When the hatch in a cabinet's door is opened, a plunger switch must cut the control circuit. This part holds that switch on the back of the door, which is 1.5 mm steel. Heights are from the top edge of the hatch opening, depths from the door's back face.

- The switch hangs from a level face 20 above the edge. Its flange is 44 × 20, with two M4 screws 34 apart, side by side, 33.5 deep.
- The screws are driven from below.
- The plunger's axis is 38 below that face. It points at the hatch, moves 5 and pushes back with up to 5 N.
- A ledge for the hatch occupies the door's back up to 17 above the edge.
- Above that ledge there is room 80 wide, 60 high and 60 deep, centred on the switch.
- The door is swung and shut by hand, indoors.
- Make 60 a year.

The switch needs a level shelf standing off an upright door, so the part is a plain angle: one strip 50 wide, laser cut from 2 mm DC01 steel and folded once. It is spot welded to the door and coated with it.

The foot turns up from the shelf. Turned down, it would meet the hatch's ledge, which ends only 3 below. It is 25 high, which gives the welds a flat area. The shelf runs 12 past the line of the screws, so the 20 deep flange is backed all over.

Two holes of 5.4, 34 apart, take press-in M4 nuts on top, so the switch is fitted from below with a screwdriver alone. The nuts are plugged while the door is coated.

The load is small. The plunger's 5 N acts 39 from the middle of the shelf's thickness, and 5 × 39 / ((50 − 2 × 5.4) × 2² / 6) = 7 MPa across the holes. The switch keeps its place against the hatch.

CAD program (OpenSCAD, mm):

```openscad
// Switch bracket. z = 0 is the shelf's underside, 20 above the edge of the hatch opening;
// y = 0 is the line of the screws, and the door's back face is at y = -33.5.

$fn = 96;

SKIN = 1.5;
PLATE = 2;
CLINCH_4 = 5.4;  // shank
DEPTH = 900;
FACE_Y = -DEPTH / 2;
SWITCH_Y = -415;
SWITCH_HOLES = [[-17, 0], [17, 0]];
// the bracket of the hatch's switch
SHELF_W = 50;
SHELF_LIP = 12;
SHELF_FOOT = 25;

// Inside radius: 2, or the sheet's thickness if that is more.
function bend_radius(t) = max(t, PLATE);

function arc(centre, r, start, end, steps = $fn / 4) =
    [for (i = [0 : steps])
        let (a = start + (end - start) * i / steps)
        centre + r * [cos(a), sin(a)]];

module holes(d, at = [[0, 0]], start = -10, end = 10) {
    for (p = at)
        translate([p[0], p[1], start])
            cylinder(d = d, h = end - start);
}

// Sheet that is folded square: a lip along +x and a foot that rises at x = -reach.
module strip(lip, reach, foot, t) {
    r = bend_radius(t);
    centre = [t + r - reach, t + r];
    polygon(concat(
        [[lip, 0]],
        arc(centre, r + t, 270, 180),
        [[-reach, foot], [t - reach, foot]],
        arc(centre, r, 180, 270),
        [[lip, t]]
    ));
}

reach = SWITCH_Y - FACE_Y - SKIN;

difference() {
    rotate([90, 0, 90])
        linear_extrude(SHELF_W, center = true)
            strip(SHELF_LIP, reach, SHELF_FOOT, PLATE);
    holes(CLINCH_4, SWITCH_HOLES);
}
```
